- The top of a cargo box that hangs under a drone. The box and its 10 kg load hang from this piece.
- Datum: centre of the top face, x toward the rear.
- Hangers: four M5 screws at ±128, ±128, 140 N each in a loaded landing. A 40 mm square plate under the roof spreads each load.
- Side walls: outer faces at y ±158, riveted at x 0, ±90 and ±180, 12 mm down.
- End walls: outer faces at x ±227. Their flanges under the roof are riveted at ±216, ±90.
- Winch servo: case 40.4 × 20 mm, centred at x -10.1, shaft down at the datum. Its ears rest on top, with M4 screws at x -34.9 and 14.7, y ±5.
- Four M4 eyes at ±193.3, ±132.5. Each turns a cord from the winch downward, with up to 18 N in it.
- Showers and salt. 40 a year.

The roof carries the box at four points and sheds rain, and otherwise should weigh little. With the hangers' load spread over 40 mm squares, 1 mm of 5052 is enough. It is laser-cut, folded twice and powder coated.

The long edges fold down 20 mm outside the side walls. Water then runs off past the joint and not into it. The folds also stiffen the sheet along its 454 mm and give the side rivets their place. The short edges stay flat, since the end walls bring their own flanges.

The winch drops through an opening of 41 × 20.6 mm and hangs by its ears, so its screws are reached from outside and its shaft points into the box. The ears are no wider than the case, so they leave a slit of 0.3 mm along each of its long sides, and water standing on the level roof would drip through it onto the load. A bead of neutral-cure silicone round case and ears closes it when the winch is fitted. To change the servo, the bead is cut and a new one laid. All holes are cut with the blank, which fixes the eyes' places about the winch shaft.

The part in CadQuery (millimetres):

```python
"""Box roof. Its edges lap over the sides. z = 0 is the foot of the box, 298 below the datum."""

import math
import cadquery as cq

CLEAR = {2: 2.4, 3: 3.4, 4: 4.5, 5: 5.5}
RIVET_HOLE = 3.3
POST_Y = 128
HANGER_X = 128
BOX_L, BOX_W, BOX_H, BOX_T = 454, 316, 298, 1
WALL_RIVET_X = 216
WALL_RIVET_Y = 90
ROOF_LAP, ROOF_RIVET_XS, ROOF_RIVET_Z = 20, (-180, -90, 0, 90, 180), BOX_H - 12
SPRING_X = 197
SPRING_Y = 135
CORD_OFFSET = 4.5
WINCH = dict(length=40.4, width=20, ears=54.5, ear_t=2.5, holes=(49.5, 10), hole=4.4, up=10, down=26.7, axis=10.1, boss=(13, 1.6), spline=(5.9, 3.8), teeth=25)
SIDES = (1, -1)


def polar(radius, degrees):
    return radius * math.cos(math.radians(degrees)), radius * math.sin(math.radians(degrees))


def four(x, y):
    return [(a * x, b * y) for b in SIDES for a in SIDES]


CORD_ANGLES = [math.degrees(math.atan2(y, x)) for x, y in four(SPRING_X, SPRING_Y)]
CORD_EYES = [polar(math.hypot(SPRING_X, SPRING_Y) - CORD_OFFSET, a) for a in CORD_ANGLES]


def servo_holes(size):
    middle = size["axis"] - size["length"] / 2
    return sorted({(middle + x / 2, y / 2) for x, y in four(*size["holes"])})


t = BOX_T
foot = cq.Workplane("XY", origin=(0, 0, BOX_H - ROOF_LAP))
inside = (
    foot.box(BOX_L, BOX_W, ROOF_LAP - t, centered=(True, True, False))
    .edges("|X and >Z")
    .fillet(t)
)
roof = (
    foot.box(BOX_L, BOX_W + 2 * t, ROOF_LAP, centered=(True, True, False))
    .edges("|X and >Z")
    .fillet(2 * t)
    .cut(inside)
)
roof = (
    roof.copyWorkplane(cq.Workplane("XY", origin=(0, 0, BOX_H)))
    .pushPoints(four(HANGER_X, POST_Y))
    .hole(CLEAR[5])
    .pushPoints(CORD_EYES + servo_holes(WINCH))
    .hole(CLEAR[4])
    .pushPoints([(WINCH["axis"] - WINCH["length"] / 2, 0)])  # silicone seals the gap round the winch
    .rect(WINCH["length"] + 0.6, WINCH["width"] + 0.6)
    .cutBlind(-t)
    .pushPoints(four(WALL_RIVET_X, WALL_RIVET_Y))
    .hole(RIVET_HOLE)
)
roof = (
    roof.copyWorkplane(cq.Workplane("XZ", origin=(0, -BOX_W / 2 - t, ROOF_RIVET_Z)))
    .pushPoints([(x, 0) for x in ROOF_RIVET_XS])
    .hole(RIVET_HOLE)
)

result = roof
```
